Distances are from the connector's front face, towards the cord.
- A technician grips this piece to pull a mains connector out of a server by hand, with 15 to 60 N. It also protects the cord from sharp bends.
- The hard nose, 28 x 20 mm with two chamfered corners, must stay bare up to 22.5 mm. A rim on it, 30 x 20.4 mm, lies from 26 to 28.5 mm, followed by a skirt of 29 x 20 mm to 36.5 mm.
- A rigid core comes next: 28.5 x 19.5 mm up to 39 mm, tapering to 15 x 12.5 mm from 43.5 to 56.5 mm, then 18.5 x 16.5 mm from 57 to 61.5 mm. The bare PVC jacket, 10.5 mm in diameter, continues from 62 mm.
- Trimmed gates, 2.2 mm wide, stand up to 0.45 mm proud on one side: on the rim at 27.4 mm and on the core at 37.8 mm.
- No bond can be expected to nose or core.
- Cord pull 137 N.
- Markings are needed on top and underneath.
- Outside limits: 37 x 28 mm, ending by 100 mm.
- 100,000 a year.

With no bond to the hard pieces, this part has to hold by shape at the front and by fusion at the back. Soft PVC, moulded over the assembly, does both.

In front, 3.5 mm of PVC closes round the nose ahead of its rim. Further back it fills the core's neck and pulls on the flange behind. From 62 to 88 mm it fuses to the jacket. Less the slots that is about 720 mm², so 137 N gives 0.19 MPa.

The shoulder is 33 x 25 mm, or 33.3 mm over the seam, with panels 18.5 x 9 mm sunk 1 mm for markings. The waist is 15.5 mm high, with two low ribs, and the flange behind it rises to 22 mm, so fingers pull on a step of about 3 mm a side.

The guard tapers to 15.5 mm. Six rows of 1.4 mm slots in alternate quarters make it flexible. The sides lean in by 1 degree from mid-height, so the halves open cleanly.

The part in CadQuery (millimetres):

```python
"""Connector overmould."""

import cadquery as cq
from math import radians, sqrt, tan

DRAFT, SOFT_DRAFT = 0.5, 1  # degrees, on the hard mouldings and on the overmoulds
PLAY = 0.2
CORD_D = 10.5  # sold as +-0.5
SKIRT_H = 20
NOSE_W, NOSE_H, NOSE_L = 28, 20, 22.5  # at the root
NOSE_CHAMFER, NOSE_R, CHAMFER_R = 7.2, 4.5, 2.5
RIM_W, RIM_H, RIM_Y, NOSE_END, NOSE_SKIRT_END = 30, 20.4, 26, 28.5, 36.5  # the overmould closes round this rim
GRIP_R, GUARD_TAPER, GUARD_EDGE, SEAM_H = 4, 2.5, 0.8, 0.15
RIB_W, RIB_DEPTH, RIB_TAPER, PANEL_TAPER = 1.2, 2.5, 15, 5
SHOULDER_EDGE = [(-2, 0), (-0.7, 1), (0, 3.5), (0.4, 13)]  # its eased, drafted back: y from the back, and how much smaller
GUARD_SLOT, LAST_SLOT, SLOT_PITCH, SLOT_LAP = 1.4, 3.3, 3.8, 0.5
CONNECTOR = dict(
    front=NOSE_L, back=42.5, shoulder=(33, 25, 4.5), panel=(30.5, 18.5, 9, 1), ribs=[(51, 9.5, 8.2), (55, 9.5, 9.3)],
    grip=[(41.5, 25.5, 19), (45, 23.5, 16), (49.5, 22.5, 15.5), (54, 23, 17), (57.5, 24.5, 20.5), (60, 24.5, 22),
          (62.5, 23.5, 21), (64, 19.5, 17), (64.8, 11, 11)],
    guard_d=15.5, guard_end=88, slots=6, hand=1, straight=89,
    inner=[(NOSE_SKIRT_END, 28.5, 19.5), (39, 28.5, 19.5), (43.5, 15, 12.5), (56.5, 15, 12.5), (57, 18.5, 16.5), (61.5, 18.5, 16.5),
           (62, 8.5, 8.5)],
    skirt_w=29, skirt_r=4, jacket=50)
GATE_W, GATE_STUB = 2.2, 0.45
NOSE_GATE = (RIM_W / 2, NOSE_END - GATE_W / 2, 0)
CONNECTOR_INNER_GATE = (CONNECTOR["inner"][0][1] / 2, NOSE_SKIRT_END + GATE_W / 2 + PLAY, 0)


def across(y):
    """The workplane across an end at y; its normal points to the face."""
    return cq.Workplane("XZ", origin=(0, y, 0))


def rounded(width, height, radius):
    return cq.Sketch().rect(width, height).vertices().fillet(radius)


def skirt(end):
    section = rounded(end["skirt_w"], SKIRT_H, end["skirt_r"])
    return across(NOSE_END).placeSketch(section).extrude(NOSE_END - NOSE_SKIRT_END, taper=DRAFT)


def nose_section(y, grow=0):
    """The nose's outline at y, offset outwards by grow."""
    x, z = NOSE_W / 2 + grow, NOSE_H / 2 + grow
    leg = NOSE_CHAMFER + (2 - sqrt(2)) * grow
    wire = cq.Wire.makePolygon(
        [(x, y, -z), (x, y, z - leg), (x - leg, y, z), (leg - x, y, z), (-x, y, z - leg), (-x, y, -z)], close=True)
    wire = wire.fillet2D(CHAMFER_R + grow, [v for v in wire.Vertices() if v.Z > 0])
    return wire.fillet2D(NOSE_R + grow, [v for v in wire.Vertices() if v.Z < 0])


def nose_outside():
    """The root of the nose, with its rim and skirt."""
    grow = (RIM_Y - NOSE_L) * tan(radians(DRAFT))
    root = cq.Solid.makeLoft([nose_section(NOSE_L), nose_section(RIM_Y, grow)], True)
    rim = across(NOSE_END).placeSketch(rounded(RIM_W, RIM_H, NOSE_R)).extrude(NOSE_END - RIM_Y, taper=DRAFT)
    return cq.Workplane(obj=root).union(rim).union(skirt(CONNECTOR))


def make_jacket(end):
    return across(end["jacket"]).circle(CORD_D / 2).extrude(end["jacket"] - end["straight"])


def soft_section(y, width, height, radius):
    """A rounded rectangle whose sides lean in from the parting at mid-height."""
    top = width / 2 - height / 2 * tan(radians(SOFT_DRAFT))
    wire = cq.Wire.makePolygon(
        [(width / 2, y, 0), (top, y, height / 2), (-top, y, height / 2),
         (-width / 2, y, 0), (-top, y, -height / 2), (top, y, -height / 2)], close=True)
    return wire.fillet2D(radius, [v for v in wire.Vertices() if abs(v.Z) > 1])


def other_side(tool):
    return tool.rotate((0, 0, 0), (0, 1, 0), 180)


def overmould_outside(end):
    width, height, radius = end["shoulder"]

    # Shoulder
    steps = [(end["front"], 0), *((end["back"] + step, less) for step, less in SHOULDER_EDGE)]
    body = cq.Workplane(obj=cq.Solid.makeLoft(
        [soft_section(y, width - less, height - less, radius - less / 8) for y, less in steps], True))
    # the seam along its sides
    seam = (
        across(end["front"])
        .pushPoints([(-width / 2, 0), (width / 2, 0)])
        .polygon(4, 2 * SEAM_H)
        .extrude(end["front"] - end["back"] - SHOULDER_EDGE[0][0])
    )
    body = body.union(seam)

    # Waist and finger flange
    rows = cq.Edge.makeSpline([cq.Vector(w / 2, y, h / 2) for y, w, h in end["grip"]])
    grip = cq.Solid.makeLoft(
        [soft_section(row.y, 2 * row.x, 2 * row.z, GRIP_R) for row in rows.positions([k / 20 for k in range(21)])])
    body = body.union(cq.Workplane(obj=grip))

    # Grip ribs and marking panels
    spread = 2 * RIB_DEPTH * tan(radians(RIB_TAPER))
    for y, length, top in end["ribs"]:
        rib = (
            cq.Workplane("XY", origin=(0, y, top))
            .slot2D(length, RIB_W)
            .workplane(offset=-RIB_DEPTH)
            .slot2D(length + spread, RIB_W + spread)
            .loft()
        )
        body = body.union(rib).union(other_side(rib))
    y, panel_w, panel_l, depth = end["panel"]
    panel = cq.Workplane("XY", origin=(0, y, height / 2)).rect(panel_w, panel_l).extrude(-depth, taper=PANEL_TAPER)
    body = body.cut(panel).cut(other_side(panel))

    # Cord guard, with slots in alternate quarters
    root, tip, r = end["grip"][-3][0], end["guard_end"], end["guard_d"] / 2
    guard = (
        cq.Workplane("XY")
        .polyline([(0, root), (r + (tip - root) * tan(radians(GUARD_TAPER)), root), (r, tip - GUARD_EDGE),
                   (r - GUARD_EDGE, tip), (0, tip + r * tan(radians(GUARD_TAPER)))])
        .close()
        .revolve(360, (0, 0, 0), (0, 1, 0))
    )
    body = body.union(guard)
    spread = 2 * (r + 1) * tan(radians(SOFT_DRAFT))
    for row in range(end["slots"]):
        x = end["hand"] * (-1) ** row * (r - SLOT_LAP)
        slot = (
            cq.Workplane("XY", origin=(x, tip - LAST_SLOT - SLOT_PITCH * row, SLOT_LAP))
            .rect(2 * r, GUARD_SLOT)
            .workplane(offset=r + 1)
            .rect(2 * r + spread, GUARD_SLOT + spread)
            .loft()
        )
        body = body.cut(slot).cut(other_side(slot))
    return body


def inner_outside(end):
    sections = [soft_section(y, width, height, GRIP_R) for y, width, height in end["inner"]]
    return cq.Workplane(obj=cq.Solid.makeLoft(sections, True))


def gate_stub(at):
    return cq.Workplane("XY", origin=at).box(2 * GATE_STUB, GATE_W + PLAY, GATE_W + PLAY)


def connector_insert():
    """What lies in the connector's second mould."""
    return (
        nose_outside()
        .union(inner_outside(CONNECTOR))
        .union(make_jacket(CONNECTOR))
        .union(gate_stub(NOSE_GATE))
        .union(gate_stub(CONNECTOR_INNER_GATE))
    )


outside = overmould_outside(CONNECTOR)
insert = connector_insert()

result = outside.cut(insert)
```
